In the disc drive of a window cleaning robot, an acetal worm wheel must turn a steel output gear through this pinion, which runs at 457 rpm on a fixed, hardened 3 mm pin. Heights count from the thrust face under the pinion: the output gear (78 teeth, module 0.7, 20°, profile shift -0.35) lies at 0.5 to 5.5 with its axis 31.5 mm away, the worm wheel at 9 to 15 with a hub 12 mm across, and an upper stop at 15.5. The reduction to the output gear is 6.5 to 1. Tooth force is 42 N running and 73 N at a jam, in both directions. The case is closed and greased once for life; 100,000 pinions are needed a year.

A 6.5 to 1 step onto 78 teeth means 12 teeth. So few would be undercut below a shift of about 0.30, so they get +0.35, which matches the gear's -0.35 and keeps the 31.5 mm centres.

Pressed and sintered steel gives finished teeth at this volume. Hardened, with its pores full of oil, it is also its own bearing, and no bush is needed. The 3.1 mm bore is 15.2 mm long, so the average load on the pin is about 45/(3 x 15.2) = 1 MPa at 0.07 m/s.

The teeth are whole for the lower 9 mm. Above that they are cut down to 8.9 mm across and become a spline, over which the worm wheel is moulded. The step gives the wheel a seat, and 1.5 mm of acetal remains round the spline. The spline stands 0.2 mm above the wheel, so steel meets the upper stop, with 0.3 mm of end play.

CAD program (CadQuery, mm):

```python
"""Idler pinion."""

import math
import cadquery as cq

SPUR_M = 0.7
PINION_TEETH = 12
SPUR_SHIFT = 0.35
PRESSURE_ANGLE = 20
SPUR_BACKLASH = 0.08
WORM_Z = 47
WORM_WHEEL_W = 6
PIN_D = 3
PINION_BORE = PIN_D + 0.1
PINION_TOP = WORM_Z + WORM_WHEEL_W / 2 + 0.2
TUBE_TOP = 35


def polar(radius, angle):
    return radius * math.cos(math.radians(angle)), radius * math.sin(math.radians(angle))


def toothed(plane, module, teeth, backlash, shift=0.0):
    """The outline of an involute gear on a workplane, with a tooth on +x."""
    alpha, pitch = math.radians(PRESSURE_ANGLE), module * teeth / 2
    base, tip, root = pitch * math.cos(alpha), pitch + module * (1 + shift), pitch - module * (1.25 - shift)
    half = (module * (math.pi / 2 + 2 * shift * math.tan(alpha)) - backlash) / (2 * pitch) + math.tan(alpha) - alpha
    foot = root + 0.25 * module
    flank = []
    for k in range(6):
        radius = foot + (tip - foot) * k / 5
        roll = math.acos(min(base / radius, 1))
        flank.append((radius, math.degrees(half - math.tan(roll) + roll)))
    outline = plane
    for k in range(teeth):
        at, step = 360 * k / teeth, 360 / teeth
        outline = (
            outline.spline([polar(r, at - a) for r, a in flank])
            .threePointArc(polar(tip, at), polar(tip, at + flank[-1][1]))
            .spline([polar(r, at + a) for r, a in reversed(flank)])
            .threePointArc(polar(root, at + step / 2), polar(foot, at + step - flank[0][1]))
        )
    return outline.close()


def pinion_teeth(bottom, height, spline=False):
    """The pinion's teeth; under the worm wheel they are cut down to the pitch radius plus the profile shift (8.9 mm across), as a spline."""
    plane = cq.Workplane("XY", origin=(0, 0, bottom))
    teeth = toothed(plane, SPUR_M, PINION_TEETH, SPUR_BACKLASH, SPUR_SHIFT).extrude(height)
    if spline:
        core = (
            cq.Workplane("XY", origin=(0, 0, bottom))
            .circle(SPUR_M * (PINION_TEETH / 2 + SPUR_SHIFT))
            .extrude(height)
        )
        teeth = teeth.intersect(core)
    return teeth


def pinion_body():
    """The pinion without its bore, about the worm wheel's middle plane."""
    foot, shoulder = TUBE_TOP - WORM_Z, -WORM_WHEEL_W / 2
    return pinion_teeth(foot, shoulder - foot).union(
        pinion_teeth(shoulder, PINION_TOP - WORM_Z - shoulder, spline=True)
    )


pinion = pinion_body().faces(">Z").workplane(origin=(0, 0, 0)).hole(PINION_BORE)

result = pinion
```
